- The pin carries a toggle link in its middle and a guide roller at each end.
- Datum: the link's mid-plane.
- Link: 5.9 mm thick, eye 7.97 mm. The pin must be fast in it and turn with it.
- Fork ears lie from 3.05 to 5.5 mm on each side, holes 8.02 mm.
- Needle cages 8 x 11 x 8 mm run straight on the pin, from 5.6 to 13.6 mm on each side, under rollers of 14 mm outside and 11 mm bore.
- Closed channels end 14 mm above and 15 mm below the datum. The lower roller must not drop onto its floor.
- Load: 4.2 kN from the link, half to each roller, square to the pin.
- It is pressed in from below, with the lower cage and roller already on it.
- 1,000 a year, greased for life.

Needles run on the pin itself, so it has to be a bearing race: 100Cr6, turned, hardened through to 60 HRC and ground to 7.99 mm. That gives 0.02 mm of press in the link and lets it turn freely in the fork.

Bending is highest in the middle. With 2,083 N at 9.6 mm and the link's reaction spread over its width, the moment is 16.9 Nm. Over 50 mm³ this makes 340 MPa, well within hardened bearing steel.

A head 12.5 mm across and 1 mm thick carries the lower roller. It covers the 11 mm bore but stays inside the 14 mm outside, so it never touches the track. A relief under it, 7.6 mm across, lets the grinding wheel run out.

From head to tip the shank is 27.4 mm. Each end clears its channel by 0.3 mm. A 0.5 mm chamfer starts the press fit.

CAD program (FreeCAD, mm):

```python
"""Rod pin. z = 0 is the underside of the head, where a relief lets the grinding wheel run out."""

import FreeCAD as App
import Part
from FreeCAD import Vector

LEAD_IN = 0.3                   # chamfer on the head's outer edge
PIN_D = 8
FORK_W = 11
ROLLER_W = 8
RACE_PLAY = 0.01
END_FLOAT = 0.1
ROD_PIN_D, ROLLER_Z = PIN_D - RACE_PLAY, FORK_W / 2 + END_FLOAT
ROD_PIN_L = 2 * (ROLLER_Z + ROLLER_W + END_FLOAT)
PIN_HEAD_D, PIN_HEAD_T, PIN_RELIEF_D, PIN_RELIEF_W, PIN_TIP = 12.5, 1, 7.6, 0.7, 0.5        # the head carries the lower roller


def section(points):
    """The half section (radius, z) of a round piece."""
    corners = [Vector(x, 0, z) for x, z in points]
    return Part.Face(Part.makePolygon(corners + corners[:1]))


r, head, relief = ROD_PIN_D / 2, PIN_HEAD_D / 2, PIN_RELIEF_D / 2
pin = section([(0, -PIN_HEAD_T), (head - LEAD_IN, -PIN_HEAD_T), (head, LEAD_IN - PIN_HEAD_T), (head, 0), (relief, 0), (relief, PIN_RELIEF_W),
               (r, PIN_RELIEF_W), (r, ROD_PIN_L - PIN_TIP), (r - PIN_TIP, ROD_PIN_L), (0, ROD_PIN_L)]).revolve(Vector(0, 0, 0), Vector(0, 0, 1), 360)

result = pin
Part.show(result)
```
